- Keeps a robot's battery in place over kerbs and stairs. The pack lifts straight out by hand.
- Datum: centre of the pack, on the inner face of the floor hatch; y toward the tail, z up.
- Pack: 124 (x) × 54 (y) × 88 mm, upright edges rounded to 4 mm, 1.05 kg, standing at z 4. The recess for its plug begins 60 mm above its base. Foam above presses it down.
- Hatch: 2 mm thick, with 3.4 mm screw holes at (±68, -12) and (±68, 20). A 1 mm sealing washer under each screw's head keeps water out.
- Drive motors lie across the hull from y -31 toward the nose, 19 mm and more above the hatch.
- Inside a sealed hull, -20 to +60 °C.
- 100 a year.

One tray per robot does not repay a mould, and the load is only a 1 kg pack, so it is printed in PA12.

The walls stand 0.4 mm off the pack on each side, so it drops in easily. They are 2 mm thick, which puts the outside at y -29.4 and leaves 1.6 mm to the motors. At 36 mm high they hold the lower 32 mm of the pack and stay well below its plug.

The pack needs support only round its edge. The 4 mm floor is therefore a ledge, 12 mm wide at the ends and 10 mm along the sides, with an open middle that saves powder.

Four round ears, 9 mm across and 10 mm high, stand outside the walls over the hatch's holes. Their 2.3 mm holes take tapping screws from below.

CAD program (CadQuery, mm):

```python
"""Battery tray."""

import cadquery as cq

PILOT = 2.3  # for 2.9 tapping screws in nylon
BATTERY, BATTERY_Y, TRAY_T = (124, 54, 88), -97, 4
SIDES = (-1, 1)

TRAY_SCREWS = [(side * (BATTERY[0] / 2 + 6), BATTERY_Y + y) for side in SIDES for y in (-12, 20)]

x, y = BATTERY[0] / 2 + 0.4, BATTERY[1] / 2 + 0.4
ears = [(px, py - BATTERY_Y) for px, py in TRAY_SCREWS]

pocket = (
    cq.Workplane("XY", origin=(0, 0, TRAY_T))
    .rect(2 * x, 2 * y)
    .extrude(36 - TRAY_T)
    .edges("|Z")
    .fillet(3)
)
window = (
    cq.Workplane("XY")
    .rect(2 * (x - 12), 2 * (y - 10))
    .extrude(TRAY_T)
    .edges("|Z")
    .fillet(5)
)

tray = (
    cq.Workplane("XY")
    .rect(2 * (x + 2), 2 * (y + 2))
    .extrude(36)
    .edges("|Z")
    .fillet(5)
    .union(cq.Workplane("XY").pushPoints(ears).circle(9 / 2).extrude(10))
    .cut(pocket)
    .cut(window)
    .copyWorkplane(cq.Workplane("XY", origin=(0, 0, 10)))
    .pushPoints(ears)
    .hole(PILOT, 10)
)

result = tray
```
